Robot gripper fingers hold oily bar and blanks for a milling machine. Each finger's metal face needs a lining that grips and does not mark the work.

- Finger face: 12 mm wide and 30 mm long, with a 120° vee across its middle, 12 mm wide and 3.46 mm deep
- The two bare faces stand 14 mm apart when shut and 26 mm when open
- Work: round bar of 15 to 19 mm lying in the vees, flat blanks of 9 to 19 mm on the flats beside them
- 250 N from each jaw; the part weighs up to 5 kg, which asks 49 N of grip at rest and 72 N in the arm's fastest swing
- Cutting oil, chips; replaced when worn
- 4,000 a year

Thickness comes from the work. At 3.25 mm a side, the gap runs from 7.5 to 19.5 mm, which takes 9 to 19 mm with 0.75 mm to spare on each side of the thinnest work and 0.25 mm on each side of the thickest.

The lining follows the vee at the same 3.25 mm, measured along the jaws' stroke, so a bar still seats by form and not by friction alone. Beside the vee are two flats of 8 × 12 mm. A blank presses on them with 250 / 192 = 1.3 MPa, which rubber takes. With oil I count on a friction of 0.3: 2 × 250 × 0.3 = 150 N, against 49 N of weight and 72 N in the fastest swing.

That is true of blanks from about 9.7 mm up. On a 9 mm blank each jaw meets its stop after 0.75 mm, while at 250 N the finger bends by about 0.65 mm and the rubber gives about 0.46 mm. So only 250 × 0.75 / 1.11 = 169 N presses, which holds 101 N against the 72 N. This blank sets the thickness: with 3 mm of rubber the jaws would meet their stops after 0.5 mm, and hold it with only 70 N. Work of 19 mm keeps 0.25 mm of room on each side, so the arm must bring the fingers to it that well centred.

The material is NBR, for the oil. The piece is transfer moulded, since the vee cannot be cut cleanly from sheet, and is bonded to the finger over its whole back. It is 28 mm long, a little short of the face, with corners of R2 where peeling would start.

CAD program (build123d, mm):

```python
"""Finger facing."""

from math import radians, tan
from types import SimpleNamespace as Sizes
from build123d import *

FINGER = Sizes(thickness=12, wide=10, waist=7, neck=70, head=77, long=116, recess=6.5, head_wide=22, nose=8, nose_wide=12, corner=2)
FACING = Sizes(thickness=3.25, long=28, corner=2)  # rubber on the fingers, thick enough to press a 9 mm blank before the jaws meet their stops
PRISM = Sizes(wide=12, angle=120)  # across each finger and its facing: it takes bar of 15 to 19 mm by its form, and the flats blanks of 9 to 19 mm
PRISM.deep = PRISM.wide / 2 / tan(radians(PRISM.angle / 2))


def over_prism(lift=0):
    """All that lies over a gripping face, from the middle of its prism."""
    with BuildPart() as room:
        with BuildSketch(Plane.XZ):
            with Locations((0, lift)):
                half = [(PRISM.wide / 2, 0), (FACING.long, 0), (FACING.long, FACING.long)]
                Polygon((0, -PRISM.deep), *half, *[(-x, z) for x, z in half[::-1]], align=None)
        extrude(amount=FACING.long, both=True)
    return room.part


with BuildPart() as facing:
    with BuildSketch():
        RectangleRounded(FACING.long, FINGER.thickness, FACING.corner)
    extrude(amount=FINGER.thickness, both=True)
    add(over_prism(), mode=Mode.INTERSECT)
    add(over_prism(FACING.thickness), mode=Mode.SUBTRACT)

result = facing.part
```
